- Leads heat from a row of transistors on a circuit board into a 5 mm aluminium plate ahead of it.
- 600 a year, two to a craft. Each carries 8.5 W lasting, and 21.5 W for seconds.
- Datum: the plate's rear face, on the craft's axis. The board's face is 7.8 mm behind it.
- A soft thermal pad, 1 mm thick, 6 W/m K, goes between this part and the board and should be squeezed by about 0.2 mm.
- M2 × 10 screws come through the plate from the front at x ±7, on a line 13 mm from the axis.
- Neighbours: M3 nuts, 5.5 mm across flats, at x ±15.25, 15.25 mm from the axis; a capacitor of 12.5 mm diameter on the axis.

A plain bar does this job: aluminium 6061-T6 flat, sawn to length, drilled and tapped in a jig.

The height of 7 mm follows from the gap, since 7 plus the 1 mm pad is 0.2 mm more than 7.8. The length of 23 mm just fits between the nuts. The width of 4 mm leaves 1 mm of metal on each side of the M2 threads, which run right through and give the screws 5 mm of grip.

With 92 mm² of section, 8.5 W warms the bar by 8.5 × 0.007 / (167 × 0.000092) = 4 K from face to face. The pad adds about 12 K. A better alloy would gain little, as the pad is the larger resistance.

The model, in CadQuery:

```python
"""Heat bridge. The origin is the middle of its face on the plate, 13 mm from the craft's axis; +Z points ahead."""

import cadquery as cq

BRIDGE_L = 23
BRIDGE_W = 4
BRIDGE_H = 7
BRIDGE_SCREW_PITCH = 14

result = (
    cq.Workplane("XY")
    .rect(BRIDGE_L, BRIDGE_W)
    .extrude(-BRIDGE_H)
    .pushPoints([(-BRIDGE_SCREW_PITCH / 2, 0), (BRIDGE_SCREW_PITCH / 2, 0)])
    .circle(1)  # M2
    .cutThruAll()
)
```
